A robot's forearm has a plastic cover on each side, over belts and motors. Rinse water splashes against it, so the joint between cover and casting needs a seal.

- The joint's outline, measured from the centre of its round end: radius 37 mm there, tapering to a square end 182 mm away with a half width of 42 mm and corners of 12 mm radius.
- The cover's rim is 3 mm wide.
- Four screws pass through bosses 9.5 mm across: at 146 mm, 36.5 mm to either side, and at 50 mm, 33.5 mm to either side.
- Under each boss a land 5.6 mm across touches the casting and holds the rim 1.3 mm off it.
- The casting's face has an opening for the motors, from 79 to 166 mm and 33 mm to either side.
- Covers come off for service and go back on the same seal.
- Two per arm, 50 a year.

The screws are small and the cover is plastic, so the seal has to be soft. Closed-cell foam takes up uneven faces at low pressure and soaks up no water. The gap is fixed at 1.3 mm by the lands. From 2 mm sheet the foam is squeezed by a third, and the screws can't crush it further.

The outer edge follows the joint's outline. The band is 3.5 mm wide, 0.5 mm more than the cover's rim, all of it on the inside. If the gasket lies 0.5 mm off, the rim still lands fully on foam on one side, and on 2.5 mm of it on the other. Round each screw the band widens to the boss's 9.5 mm, with a 5.6 mm hole for the land. That seals the screw too, though only about 1.7 mm of foam is left between the hole and the outer edge at the tightest place. At the two screws at 146 mm it isn't enough: toward the casting's opening only 0.7 mm of foam lies on metal (36.5 - 33 - 2.8). Those two screws need a little silicone sealant under their heads each time the cover goes on.

It is laser-cut flat from sheet. For 50 a year a cutting die isn't worth making.

CAD program (FreeCAD, mm):

```python
"""Forearm gasket. The centre of its round end lies at x = 250, its square end at x = 68."""

import math
import FreeCAD as App
import Part
from FreeCAD import Vector

FOREARM_LENGTH = 250
COVER_WALL = 3
GASKET_T = 2
COVER_LAND = {3: 5.6, 4: 7}  # under each screw's boss, it stops the cover at the gasket's squeezed height
FOREARM_ROOT_X = 68
FOREARM_ROOT = (42, 12)
FOREARM_TIP_R = 37
FOREARM_COVER_SCREWS = [(104, 36.5), (200, 33.5)]
CAP_HEAD = {2.5: 4.5, 3: 5.5, 4: 7, 5: 8.5, 6: 10, 8: 13}
BOTH = (-1, 1)
FOREARM_COVER_HOLES = [Vector(x, k * z, 0) for x, z in FOREARM_COVER_SCREWS for k in BOTH]


def forearm_outline(inset=0):
    """A square end that tapers to the round end."""
    (half, corner), tip = FOREARM_ROOT, FOREARM_TIP_R - inset
    root = FOREARM_ROOT_X + inset
    radius = corner - inset
    lean = math.asin((half - FOREARM_TIP_R) / (FOREARM_LENGTH - FOREARM_ROOT_X))
    normal = Vector(math.sin(lean), math.cos(lean), 0)
    touch = Vector(FOREARM_LENGTH, 0, 0) + normal * tip

    # the rounded corner: its centre, and its arc from the tapered side to the square end
    cx = root + radius
    cy = (tip - radius + (FOREARM_LENGTH - cx) * math.sin(lean)) / math.cos(lean)
    centre = Vector(cx, cy, 0)
    middle = math.radians(135) - lean / 2
    a = centre + normal * radius
    b = centre + Vector(math.cos(middle), math.sin(middle), 0) * radius
    c = Vector(root, cy, 0)

    def low(p):
        return Vector(p.x, -p.y, 0)

    edges = [
        Part.LineSegment(touch, a),
        Part.Arc(a, b, c),
        Part.LineSegment(c, low(c)),
        Part.Arc(low(c), low(b), low(a)),
        Part.LineSegment(low(a), low(touch)),
        Part.Arc(low(touch), Vector(FOREARM_LENGTH + tip, 0, 0), touch),
    ]
    return Part.Face(Part.Wire([e.toShape() for e in edges]))


outline = forearm_outline
holes = FOREARM_COVER_HOLES
m = 3
up = Vector(0, 0, 1)

window = outline(COVER_WALL + 0.5).extrude(up * GASKET_T)
for p in holes:
    boss = Part.makeCylinder(CAP_HEAD[m] / 2 + 2, GASKET_T, p)
    boss.rotate(p, up, math.copysign(90, p.y))  # the seam faces outwards, clear of the window
    window = window.cut(boss)

part = outline().extrude(up * GASKET_T).cut(window)
for p in holes:
    part = part.cut(Part.makeCylinder(COVER_LAND[m] / 2, GASKET_T, p))

result = part
Part.show(result)
```
